The last turning part of a welding robot's wrist: the torch bolts to it and the torch cable runs through it. Heights are above the tool face.
- Cable end: 34 mm across, must pass.
- Tool: 50 H7 bore, four M5 screws on 68 mm at 60, 120, 240 and 300 degrees, a 5 mm dowel at 180.
- Lip seal for a 70 mm shaft from 15 to 23 mm; the fixed housing starts at 15 mm.
- Crossed roller bearing, 60 mm bore, from 32 to 45 mm. Its split inner ring must be clamped.
- Drive gear on top of the bearing, 45 H7 bore, 68 mm hub, eight M3 screws on 53 mm.
- Second lip seal, for 45 mm, from 60.5 to 65.5 mm.
- 16 N m peak torque, 6 kg tool, ±205 degrees.
- A 4 mm gauge pin must find its zero position from the side.

Gear, bearing, seals and tool must share one axis, so I make one stepped piece, turned in two set-ups from heat-treated 42CrMo4. The bore is 38 mm, 4 mm more than the cable end.

The steps shrink upwards, so everything slides on from above: 84 mm tool flange, 70 mm seal land, 60 mm bearing seat, 45 mm neck. The neck centres the gear and runs on into the upper seal. Its wall is 3.5 mm.

The bearing seat is 0.15 mm shorter than the bearing. The gear therefore presses on the split inner ring before it meets the shoulder, and its eight M3 screws clamp the ring. The gear's hub meets the ring between 60 and 68 mm across, at a mean radius of 32 mm. At 2 kN each the screws hold 8 × 2 × 0.15 × 32 = 77 N m there by friction, nearly five times the peak.

The tool flange is 13 mm thick, enough for blind M5 threads 9 mm deep, and clears the housing by 2 mm. A 3 mm spigot, 50 mm across, centres the tool. The 4 mm gauge hole is in the flange's rim.

CAD program (CadQuery, mm):

```python
"""Hollow flange. z runs up from the wrist point, which lies 115 above the tool face: a height above the tool face is z + 115."""

import math
import cadquery as cq

FLANGE = 115  # wrist point to the tool flange
LEAD_IN = 0.5  # chamfer of every seat and spigot
SLIP = 0.03  # a spigot is so much under its bore
SNUG = 0.01  # the seat of a pressed bearing or dowel is so much under it
PITCH = {3: 0.5, 4: 0.7, 5: 0.8, 6: 1, 8: 1.25, 10: 1.5, 12: 1.75, 16: 2}
MASTER_HOLE = (4, 5)  # one on each side of a joint; a gauge with two pins goes into both only in the pose drawn, where the encoder is zeroed
DOWN = (0, 0, -1)


def polar(radius, angle):
    return radius * math.cos(math.radians(angle)), radius * math.sin(math.radians(angle))


def tap_drill(d, depth):
    """Diameter and full depth of the drill under a thread."""
    return round(d - PITCH[d] + 0.01, 1), depth + 2 * PITCH[d]


def holes(places, d, depth, tapped=False):
    """Blind holes down from their places. tapped: depth is the thread's."""
    profile = [(0, 1), (d / 2, 1), (d / 2, -depth)]
    if tapped:
        drill, deep = tap_drill(d, depth)
        profile += [(drill / 2, -depth), (drill / 2, -deep), (0, -deep - 0.3 * drill)]
    else:
        profile += [(0, -depth - 0.3 * d)]
    hole = cq.Workplane("XZ").polyline(profile).close().revolve(360, (0, 0, 0), (0, 1, 0)).val()
    return places.eachpoint(lambda place: hole.moved(place), True)


J6_BEARING, J6_BEARING_Z, J6_NIP = (60, 90, 13), -83, 0.15  # each ring stands so much proud of its seats, so that the screws clamp it
J6_LOWER_SEAL = (70, 85, 8)
J6_UPPER_SEAL = (45, 55, 5)
J6_GEAR_Z = J6_BEARING_Z + J6_BEARING[2]
J6_GEAR_PCD = 53
FLANGE_D, FLANGE_BORE, FLANGE_SPIGOT, FLANGE_PCD, FLANGE_ANGLES, FLANGE_BACK, FLANGE_TOP = 84, 38, 50, 68, (60, 120, 240, 300), -102, -48

bore, seal, neck = J6_BEARING[0], J6_LOWER_SEAL[0], J6_UPPER_SEAL[0] - SLIP
gear_seat = J6_GEAR_Z - J6_NIP

# flange disc and the spigot under it
flange = (
    cq.Workplane("XY", origin=(0, 0, -FLANGE))
    .circle(FLANGE_D / 2).extrude(FLANGE_BACK + FLANGE).edges("%CIRCLE").chamfer(LEAD_IN)
    .faces("<Z").workplane().circle((FLANGE_SPIGOT - SLIP) / 2).extrude(3)
    .faces("<Z").edges().chamfer(LEAD_IN)
)

# seats of the lower seal, the bearing and the upper seal
flange = (
    flange
    .faces(">Z").workplane().circle(seal / 2).extrude(J6_BEARING_Z - FLANGE_BACK)
    .faces(">Z").edges().chamfer(1)
    .faces(">Z").workplane().circle(bore / 2).extrude(gear_seat - J6_BEARING_Z)
    .faces(">Z").edges().chamfer(LEAD_IN)
    .faces(">Z").workplane().circle(neck / 2).extrude(FLANGE_TOP - gear_seat)
    .faces(">Z").edges().chamfer(LEAD_IN)
)

# bore, chamfered at both ends
flange = (
    flange
    .faces(">Z").workplane().circle(FLANGE_BORE / 2).cutThruAll()
    .faces("<Z or >Z").edges(cq.selectors.RadiusNthSelector(0)).chamfer(1)
)

tool_face = cq.Workplane(cq.Plane((0, 0, -FLANGE), (1, 0, 0), DOWN))
gear_face = cq.Workplane("XY", origin=(0, 0, gear_seat))
rim = cq.Workplane("ZX", origin=(0, FLANGE_D / 2, (FLANGE_BACK - FLANGE) / 2))

flange_holes = holes(tool_face.pushPoints([polar(FLANGE_PCD / 2, a) for a in FLANGE_ANGLES]), 5, 9, tapped=True)
flange_dowel = holes(tool_face.pushPoints([polar(FLANGE_PCD / 2, 180)]), 5 - SNUG, 8)
gear_threads = holes(gear_face.polarArray(J6_GEAR_PCD / 2, 22.5, 360, 8), 3, 9, tapped=True)
flange_master = holes(rim, *MASTER_HOLE)

result = flange.cut(flange_holes).cut(flange_dowel).cut(gear_threads).cut(flange_master)
```
